Each moulded-case breaker in our plug-in bucket stands off the back panel on two supports, one at each row of its mounting screws. Please design one support that serves in all four places, 8,000 a year.

Take the datum midway between the breaker's two screws, on the support's front face. The panel's front face is 91 mm behind it.

In front, two M4 screws at x ±17.45 mm clamp the breaker, with a thin insulating sheet between. Their ends run 10.7 mm past the front face. From behind, two M5 screws come through the panel at x ±28 mm, level with the M4 pair, and must also earth the support.

A bushing for live leads begins 46 mm from the middle on one side, so stay within that on both sides.

A breaker weighs about 2 kg. A hand on its knob adds up to 100 N up or down, shared by the two supports. The bucket stands indoors.

The support has to hold a face 91 mm ahead of the panel and take screws from both ends. A channel does this in one piece: a front wall, a rear wall and a floor between them. At 8,000 a year it is stamped from 2 mm DC01, then painted with its threads plugged. The M5 threads must stay bare, because the support is earthed through them and paint there could insulate it.

Both walls are 27 mm high with the threads at mid-height. The part is symmetrical from left to right, so one tool makes all four.

The sheet alone would hold fewer than three turns of either thread. Drawn collars lengthen the M4 threads to 3.6 mm and the M5 threads to 4 mm. They point into the channel, which keeps both outer faces flat against breaker and panel. The M4 screws' ends also finish in the open channel.

The width is 80 mm. This leaves 12 mm outside each M5 screw's axis and ends 6 mm inside the limit that the bushing sets. The floor has two spare 5.5 mm holes.

The part in build123d (millimetres):

```python
"""Breaker support. A channel, open upward, tapped for the long screws in front and for the panel's screws behind. Origin: the front face's middle."""

from build123d import *

FRAME_T = 2
BEND_R = 1.6
M4 = 4
M5 = 5
TAPPED_H = {M4: 1.6, M5: 2}  # collars drawn out of the sheet, which lengthen its threads to 0.9 and 0.8 diameters
POLE_PITCH = 34.9
SUPPORT_W, SUPPORT_D, SUPPORT_H, SUPPORT_SCREWS = 80, 91, 27, 56
SUPPORT_HOLE_Y, SUPPORT_HOLE_D = 54, 5.5  # two spare holes in the web
FORWARD, REARWARD = (0, -1, 0), (0, 1, 0)


def side(x):
    """Sketch plane (y, z) at x, facing right."""
    return Plane.YZ.offset(x)


def level(z):
    return Plane.XY.offset(z)


def patch(u, v, radius=0):
    """A rectangle over the spans u and v."""
    with BuildSketch() as sketch:
        with Locations((sum(u) / 2, sum(v) / 2)):
            Rectangle(abs(u[1] - u[0]), abs(v[1] - v[0]))
        if radius:
            fillet(sketch.vertices(), radius)
    return sketch.sketch


def rounds(places, d):
    with BuildSketch() as sketch:
        with Locations(places):
            Circle(d / 2)
    return sketch.sketch


def about(middle, width):
    return (middle - width / 2, middle + width / 2)


def outline(*corners):
    """A polygon through (u, v) or (u, v, corner radius)."""
    with BuildSketch() as sketch:
        Polygon(*[c[:2] for c in corners], align=None)
        for u, v, radius in (c for c in corners if len(c) == 3):
            fillet(sketch.vertices().sort_by_distance((u, v, 0))[0], radius)
    return sketch.sketch


def bent(path, thickness, radius=BEND_R):
    """The section of a sheet that is bent along the middle line path, with that inner radius."""
    points = [Vector(p) for p in path]
    ways = [(b - a).normalized() for a, b in zip(points, points[1:])]
    faces = {1: [], -1: []}
    for point, before, after in zip(points, ways[:1] + ways, ways + ways[-1:]):
        mitre = Vector(0, 0, 1).cross(before + after) * (thickness / 2 / (1 + before.dot(after)))
        turn = before.cross(after).Z
        for hand, corners in faces.items():
            corner = point + mitre * hand
            rounded = (radius if turn * hand > 0 else radius + thickness,) if abs(turn) > 1e-6 else ()
            corners.append((corner.X, corner.Y, *rounded))
    return outline(*faces[-1], *reversed(faces[1]))


def turned(*steps):
    """A round piece about z from steps (diameter, from, to)."""
    with BuildPart() as piece:
        with BuildSketch(Plane.XZ):
            for d, low, high in steps:
                add(patch((0, d / 2), (low, high)))
        revolve(axis=Axis.Z)
    return piece.part


def tapped_collar(d, place, way):
    """Gives the part in hand a thread d through the frame's sheet and through a collar that stands on the face at place."""
    face = Plane(place, z_dir=way)
    add(face * turned((d + FRAME_T, 0, TAPPED_H[d])))
    add(face * turned((d, -FRAME_T, TAPPED_H[d])), mode=Mode.SUBTRACT)


mid, top = FRAME_T / 2, SUPPORT_H / 2
with BuildPart() as support:
    extrude(side(0) * bent([(mid, top), (mid, mid - top), (SUPPORT_D - mid, mid - top), (SUPPORT_D - mid, top)], FRAME_T),
            SUPPORT_W / 2, both=True)
    for y, inward, pitch, d in ((FRAME_T, REARWARD, POLE_PITCH, M4), (SUPPORT_D - FRAME_T, FORWARD, SUPPORT_SCREWS, M5)):
        for x in about(0, pitch):
            tapped_collar(d, (x, y, 0), inward)
    extrude(level(-top) * rounds([(x, SUPPORT_HOLE_Y) for x in about(0, SUPPORT_SCREWS)], SUPPORT_HOLE_D), FRAME_T, mode=Mode.SUBTRACT)

result = support.part
```
